This upright carries one side of a tilting sensor head, and the servo that tilts it. Datum: the tilt axis at the upright's inner face; x outward, y forward, z up.
- Head: its shaft runs in a 6801 bearing (21 outside, 5 wide), flush with the inner face. A 3 mm pin on the head, straight above the axis at 14.2 mm radius when the head is upright, enters 1.8 mm. It must stop the head at 137.5 degrees forward and 130.5 back. The lamps of the head's camera reach out to x = 7 and swing past the upright: at the back stop their nearest corner is at y = -27, z = -51.
- Servo: shaft outward at z = -45, case 20 wide from z = -35 to -75.5, passing through the upright. Its upper ear lies on the inner face, with tapping screws (3.5 mm) at y = ±5, z = -30.5. A rib on that ear, 1.7 wide and 0.8 high, faces the upright at y = 0, from the case up to z = -30.5.
- The servo's gear, 28 mm in radius, turns outside x = 12.5. Hands on the inner side should not reach it.
- The deck is at z = -74, with M3 at x = 6, y = ±23.

At the stop the drive gives 0.6 N m. Fifty a year.

The upright is tall and bends along its height, so it is printed in PETG with the inner face on the bed and the layers running up it.

It is a 3 mm plate with ribs and a 32 mm boss, 12 mm deep overall, which leaves 0.5 mm to the gear. The plate spreads into an oval behind the gear, 50 mm wide and 28.6 mm above and below the servo's shaft, as its shield. At the sides the gear reaches 3 mm past it, and with the oval alone a finger could touch the teeth round its edge. A wider plate would come too near the camera's lamps, which pass about 2.5 mm behind it. So a rim 2 mm thick stands on the plate at each side and flares at 45 degrees, from 20 mm from the servo's shaft at the plate to 29 mm at x = 12, which is 1 mm past the teeth. It passes the oval's edge no sooner than x = 8, and the lamps reach only to x = 7. At that slope it prints without support.

The bearing's seat has six narrow lands that crush slightly and centre the ring. A 17 mm hole goes on through the boss for the shaft.

The stop is an arc groove in the inner face, 3.6 mm wide and 2.2 deep. The pin presses on its end with 0.6 N m / 14.2 mm = 42 N.

The servo passes through an opening 20.4 mm wide, with 2.9 mm pilot holes above it. It also splits the foot, 54 x 12 x 3 mm overall, into two halves with a 3.4 mm hole each.

CAD program (FreeCAD, mm):

```python
"""Right upright. The origin is on the tilt axis in the head's middle, 30.3 mm inward of the brief's datum."""

import math

import FreeCAD as App
import Part
from FreeCAD import Vector

PLAY = 0.2  # a side, where printed pieces are pushed together
GAP = 0.3  # between faces that turn past each other
CRUSH = 0.04
LANDS = 6
LEAD = 0.5  # lead-in chamfer
CLEAR = {2: 2.4, 2.5: 2.9, 3: 3.4, 4: 4.5, 6: 6.6}  # clearance holes
DOWEL = (3, 8)
PILOT = {2.2: 1.8, 2.9: 2.4, 3.5: 2.9}  # pilot holes for thread-forming screws
B6801 = (12, 21, 5)
SERVO_NEAR, SERVO_FAR, SERVO_W = 10, 30.5, 20  # the case's ends from the output, and its width
EAR_RIB = (4.5, 1.7, 0.8)  # on top of each ear: length, width, height
EAR_T = 2.5
EAR_NEAR = 14.5
EAR_ROW = 5
FINE, HALF_TEETH, AXIS_TEETH = 1, 54, 36
SCAN_CENTRES = FINE * (HALF_TEETH + AXIS_TEETH) / 2
MAST_Y = 110
WEB = 3
LIMB = 12
STAGE_HALF = 30  # the head's outer faces, from its middle
SIDE_X = STAGE_HALF + GAP  # the upright's inner face
CORNER_X = SIDE_X + LIMB / 2
PLATFORM_Z, PLATFORM_T = 196, 15
YOKE_Z, TILT_Z = PLATFORM_Z + PLATFORM_T, 285
TILT_EARS = SIDE_X - EAR_T
YOKE_BOSS_D, CHEEK_R, SHIELD_R = 32, 19, 28.6
YOKE_HALF = 27
YOKE_SCREW_Y = 23
SHIELD_HALF, WAIST = 25, (22, -59)  # along y the uprights leave room for the camera
RIM_R, RIM_W = 29, 2.8  # the shield's flared rim: its radius at the outer end, and its wall along the radius, which makes it 2 thick
TILT_RANGE, TILT_OVERRUN = (-128, 135), 2.5  # the gearing gives 270; backward, the camera's lamps near the uprights
TILT_STOP_R, TILT_STOP_OUT = 14.2, 1.8  # the stop pin on the head, and how far it enters the right upright
RIGHT_RIBS = ((9, -12), (9, -28.5), (15, -34.5))
SIDES = (1, -1)  # right, left
CENTRE = [(0, 0)]


def polar(r, degrees):
    return r * math.cos(math.radians(degrees)), r * math.sin(math.radians(degrees))


def both(half):
    return -half, half


def along(axis, spots, span):
    """Places at the start of span, pointing to its end. Spots are (y, z) for "x", (x, z) for "y" and (x, y) for "z"."""
    start, way = span[0], math.copysign(1, span[1] - span[0])
    point = {"x": lambda u, v, w: Vector(w, u, v), "y": lambda u, v, w: Vector(u, w, v), "z": lambda u, v, w: Vector(u, v, w)}[axis]
    return [(point(u, v, start), point(0, 0, way)) for u, v in spots]


def block(xs, ys, zs):
    return Part.makeBox(abs(xs[1] - xs[0]), abs(ys[1] - ys[0]), abs(zs[1] - zs[0]), Vector(min(xs), min(ys), min(zs)))


def boss(axis, spots, d, span):
    return [Part.makeCylinder(d / 2, abs(span[1] - span[0]), at, way) for at, way in along(axis, spots, span)]


def hole(axis, spots, d, span, lead=0):
    """A hole from its mouth to its floor, with a lead-in chamfer at the mouth."""
    cutters = boss(axis, spots, d, span)
    if lead:
        cutters += [Part.makeCone(d / 2 + lead, d / 2, lead, at, way) for at, way in along(axis, spots, span)]
    return cutters


def outline(x, points):
    """A polygon of (y, z) points at x."""
    corners = [Vector(x, y, z) for y, z in points]
    return Part.Face(Part.makePolygon([*corners, corners[0]]))


def mirrored(points):
    """Half an outline, closed by its image across the second axis."""
    return [*points, *[(-u, v) for u, v in points[::-1]]]


def fluted_seat(axis, spot, d, span, lead=LEAD):
    """A bore of six narrow lands that centre a ring or pin; the flutes between them take what is crushed, or the glue."""
    flutes = []
    for i in range(LANDS):
        u, v = polar(0.185 * d, i * 360 / LANDS)
        flutes.append((spot[0] + u, spot[1] + v))
    at, way = along(axis, [spot], span)[0]
    mouth = Part.makeCone(d / 2 + lead, d / 2 - lead, 2 * lead, at, way)
    return [*boss(axis, [spot], d, span), *boss(axis, flutes, 2 * d / 3, span), mouth]


def ear_ribs(room=0):
    """The ribs on a servo's ears, in the servo's own frame; with room round them, the grooves that take them."""
    length, width, height = EAR_RIB
    return block((-SERVO_FAR - length - room, SERVO_NEAR + length + room), both(width / 2 + room), (EAR_T, EAR_T + height + room))


TILT_SERVO = App.Placement(
    Vector(TILT_EARS, MAST_Y, TILT_Z - SCAN_CENTRES),
    App.Rotation(Vector(0, 0, 1), Vector(0, -1, 0), Vector(1, 0, 0), "ZXY"),
)


def upright(side, ribs):
    """Plate, foot, ribs and boss of the right (1) or left (-1) upright, about the tilt axis."""
    foot = YOKE_Z - TILT_Z
    x = side * SIDE_X
    web = (x, x + side * WEB)
    limb = (x, x + side * LIMB)
    waist = outline(x, mirrored([(WAIST[0], -SCAN_CENTRES), WAIST, (YOKE_HALF, foot + WEB), (YOKE_HALF, foot)]))
    shield = Part.Ellipse(
        Vector(x, 0, SHIELD_R - SCAN_CENTRES),
        Vector(x, -SHIELD_HALF, -SCAN_CENTRES),
        Vector(x, 0, -SCAN_CENTRES),
    )
    plate = [
        *boss("x", CENTRE, 2 * CHEEK_R, web),
        block(web, both(9.5), (-SCAN_CENTRES, 0)),
        waist.extrude(Vector(side * WEB, 0, 0)),
        Part.Face(Part.Wire([shield.toShape()])).extrude(Vector(side * WEB, 0, 0)),
    ]
    frame = outline(x, mirrored([*ribs, (ribs[-1][0], foot + WEB), (YOKE_HALF, foot + WEB), (YOKE_HALF, foot)]))
    limbs = [
        *boss("x", CENTRE, YOKE_BOSS_D, limb),
        frame.extrude(Vector(side * LIMB, 0, 0)),
    ]
    body = plate[0].multiFuse(plate[1:] + limbs).removeSplitter()
    cutters = fluted_seat("x", (0, 0), B6801[1] - CRUSH, (x, side * (SIDE_X + B6801[2])))
    cutters += hole("z", [(side * CORNER_X, s * YOKE_SCREW_Y) for s in SIDES], CLEAR[3], (foot, foot + WEB))
    return body.cut(cutters).removeSplitter()


def arc_slot(x, r, start, end, width):
    """A round-ended slot at x, clockwise from start to end about the tilt axis."""

    def at(radius, degrees):
        return Vector(x, *polar(radius, degrees))

    half = width / 2
    middle = (start + end) / 2
    inner, outer = r - half, r + half
    return Part.Face(Part.Wire([
        Part.Arc(at(outer, start), at(outer, middle), at(outer, end)).toShape(),
        Part.Arc(at(outer, end), at(r, end) + Vector(0, *polar(half, end - 90)), at(inner, end)).toShape(),
        Part.Arc(at(inner, end), at(inner, middle), at(inner, start)).toShape(),
        Part.Arc(at(inner, start), at(r, start) + Vector(0, *polar(half, start + 90)), at(outer, start)).toShape(),
    ]))


across = (SIDE_X, SIDE_X + LIMB)
part = upright(1, RIGHT_RIBS)

# the rim keeps fingers from the gear, and passes the shield's edge only beyond the camera's lamps
at, way = along("x", [(0, -SCAN_CENTRES)], across)[0]
rim = Part.makeCone(RIM_R - LIMB, RIM_R, LIMB, at, way)
rim = rim.cut(Part.makeCone(RIM_R - RIM_W - LIMB, RIM_R - RIM_W, LIMB, at, way))
rim = rim.cut(block(across, both(SERVO_W / 2), (-2 * SCAN_CENTRES, -SCAN_CENTRES)))  # the servo passes here
part = part.fuse(rim).removeSplitter()

part = part.cut(hole("x", CENTRE, B6801[1] - 4, across))
part = part.cut(block(across, both(SERVO_W / 2 + PLAY), (YOKE_Z - TILT_Z, SERVO_NEAR + PLAY - SCAN_CENTRES)))
part = part.cut(hole("x", [(s * EAR_ROW, EAR_NEAR - SCAN_CENTRES) for s in SIDES], PILOT[3.5], (SIDE_X, SIDE_X + 9), 0.3))
servo = App.Placement(Vector(0, -MAST_Y, -TILT_Z), App.Rotation()) * TILT_SERVO
part = part.cut(ear_ribs(PLAY).transformed(servo.toMatrix()))

# the tilt stop's groove ends before the camera can strike
swing = TILT_OVERRUN - math.degrees(GAP / TILT_STOP_R)
ends = (TILT_RANGE[0] - swing, TILT_RANGE[1] + swing)
groove = arc_slot(SIDE_X, TILT_STOP_R, 90 - ends[0], 90 - ends[1], DOWEL[0] + 2 * GAP)
part = part.cut(groove.extrude(Vector(TILT_STOP_OUT + 2 * PLAY, 0, 0)))

result = part.removeSplitter()
Part.show(result)
```
